Something must stop a starter drive's sliding collar at the rear of its 20 mm steel sleeve, against a spring of 46 N and a fork's pull of 150 N. It goes on last, from the sleeve's rear end, while the collar is held forward. The sleeve is splined inside, with 2.5 mm of wall left, and may be grooved up to 0.8 mm deep, centred 4.8 mm from its end. The collar's last piece has a 20.25 mm bore; behind that it forms a nest of 21.8 mm diameter, which has to close over the stop. No tool can reach in afterwards. The production rate is 100,000 a year.

About 200 N on a grooved sleeve is an easy load for a ring of round spring wire, wrapped on a mandrel and blackened. It has almost no waste and snaps on without a thread or pin.

With 1.4 mm wire centred on the sleeve's surface, half of it, 0.7 mm, sits in the groove and half stands proud. That keeps within the permitted depth and still reaches 0.57 mm beyond the collar's bore on each side. The outside is 21.4 mm, so the nest closes over it with 0.2 mm a side and holds it in the groove.

The ring spans 340°. The opening of about 3.5 mm lets it spread over the sleeve, and the rest of the circle carries the load nearly all the way round. The program draws the ring as it sits, 18.6 mm inside, which just meets the bottom of a 0.7 mm groove. It has to be wound 0.3 mm smaller, to 18.3 mm inside, so that it grips the sleeve.

CAD program (OpenSCAD, mm):

```openscad
// Snap ring, drawn as it sits in its groove, not as wound.
// Z = 0 is the middle of the wire, 4.8 mm from the sleeve's rear end.

$fn = 96;

SLEEVE_D = 20;
SNAP_WIRE = 1.4;
SNAP_ARC = 340;

module snap_ring() {
    rotate_extrude(angle = SNAP_ARC)
        translate([SLEEVE_D / 2, 0])
            circle(d = SNAP_WIRE);
}

snap_ring();
```
